Air and dirt rise from a suction nozzle through an opening in a robot's floor, 54.5 × 15.7 mm with corner radii of 5.85 mm, straight into a dust bin that stands above it. The joint between floor and bin must be tight at 1,300 Pa, though the bin is lifted out and dropped back daily. With the bin seated, its underside is 2.8 mm above the floor. Measured from the opening's middle, that underside stays flat only as far as 12 mm to the front, and a screw boss begins 14 mm to the rear. The seal may push the bin up with 3 N at most. The yearly number is 100,000.

The bin comes straight down, so a flat foam ring on the floor is squeezed and never dragged. I use self-adhesive semi-closed-cell EPDM, 4 mm thick. At 2.8 mm it is squeezed by 30 %, enough to become nearly airtight.

The inner edge is 54.6 × 15.8 mm, level with the opening, so no ledge collects dirt. The ring is 4 mm wide all round, which makes it 62.6 × 23.8 mm outside. Its front edge, 11.9 mm from the middle, still lies under the flat part of the bin, and its rear edge clears the boss by 2 mm.

The area is about 570 mm². This foam pushes back with 4 kPa at 40 % squeeze, so even then the force is only 2.3 N. The ring is die cut from sheet and glued to the floor, where it stays when the bin comes out.

CAD program (FreeCAD, mm):

```python
"""Nozzle gasket. The opening's middle lies at x = 0, y = -18, and the front is toward -y; z = 0 is the floor's upper face."""

import FreeCAD as App
import Part
from FreeCAD import Vector

thin = 1.6
mouth_y = -18
mouth_l = 12
funnel_w = 54
nozzle_gasket_t = 4
nozzle_gasket_edges = (4.3, 0.3)
mouth_round = 4


def funnel_block(grow):
    w = funnel_w + 2 * grow
    l = mouth_l + 2 * (thin + grow)
    block = Part.makeBox(w, l, nozzle_gasket_t, Vector(-w / 2, mouth_y - l / 2, 0))
    uprights = [e for e in block.Edges if abs(e.Vertexes[0].Z - e.Vertexes[1].Z) > 0.001]
    return block.makeFillet(mouth_round + thin + grow, uprights)


gasket = funnel_block(nozzle_gasket_edges[0]).cut(funnel_block(nozzle_gasket_edges[1]))

result = gasket
Part.show(result)
```
